A machine table stands on three pairs of legs. This part ties the two legs of a pair together near the floor.

- Datum: the table's centreline, and a line 153.5 mm above the floor.
- Each leg offers a flat flange with two M12 bolts, 759.4 mm from the centreline, 33.5 mm above and below the line. The legs' outer faces are 787.4 mm out; nothing may pass them.
- On one of the three, a 36 mm wide bracket lies on the part's inner face and shares an upper bolt.
- Load: 667 N sideways at one foot, on the floor.
- Cables may run across here and need a tying point on each side, roughly halfway out.
- Dusty workshop, indoors.
- 900 a year.

The push at the foot bends the joint by 667 N x 153.5 mm = 102 N m. A flat strip would take the pull but flap and buckle, so the part is a channel: 5 mm steel, laser-cut, bent twice and powder-coated. It is 127 mm high with 40 mm lips. At the bolt holes the stress is only about 3 MPa, so the height comes from the fixings. Inside the bends the web is flat for 107 mm. That seats the M12 flange nuts, and the 36 mm bracket with 2 mm to spare.

The length is 1570 mm, which keeps the ends 2.4 mm inside the legs' outer faces. The bolt holes are 13 mm. Two 9 mm holes, 390 mm either side of the middle, take cable ties. The ends are the same, so it can't be fitted the wrong way round from left to right.

CAD program (CadQuery, mm):

```python
"""Lower member."""

import cadquery as cq

BOTH = (-1, 1)
HEAVY = 5
BEND_R = {HEAVY: 5}
CLEAR = {3: 3.4, 4: 4.5, 5: 5.5, 6: 6.6, 8: 9, 10: 11, 12: 13}
SIDE_X = 787.4
LEG_HOLE_IN = 28
MEMBER_L = 1570
MEMBER_H = 127
MEMBER_LIP = 40
LOWER_Z = 153.5
LOWER_BOLT_Z = (LOWER_Z - 33.5, LOWER_Z + 33.5)
FRAME_BOLT_X = SIDE_X - LEG_HOLE_IN


def make_lower_member():
    inside = (
        cq.Workplane("XY")
        .box(MEMBER_L, MEMBER_LIP, MEMBER_H - 2 * HEAVY, centered=(True, False, True))
        .edges("|X and <Y")
        .fillet(BEND_R[HEAVY])
        .translate((0, HEAVY, 0))
    )
    return (
        cq.Workplane("XY")
        .box(MEMBER_L, MEMBER_LIP, MEMBER_H, centered=(True, False, True))
        .edges("|X and <Y")
        .fillet(BEND_R[HEAVY] + HEAVY)
        .cut(inside)
        .copyWorkplane(cq.Workplane("XZ"))
        .pushPoints([(s * FRAME_BOLT_X, z - LOWER_Z) for s in BOTH for z in LOWER_BOLT_Z])
        .hole(CLEAR[12], HEAVY)
        .pushPoints([(s * 390, -25) for s in BOTH])  # for cable ties
        .hole(CLEAR[8], HEAVY)
    )


result = make_lower_member()
```
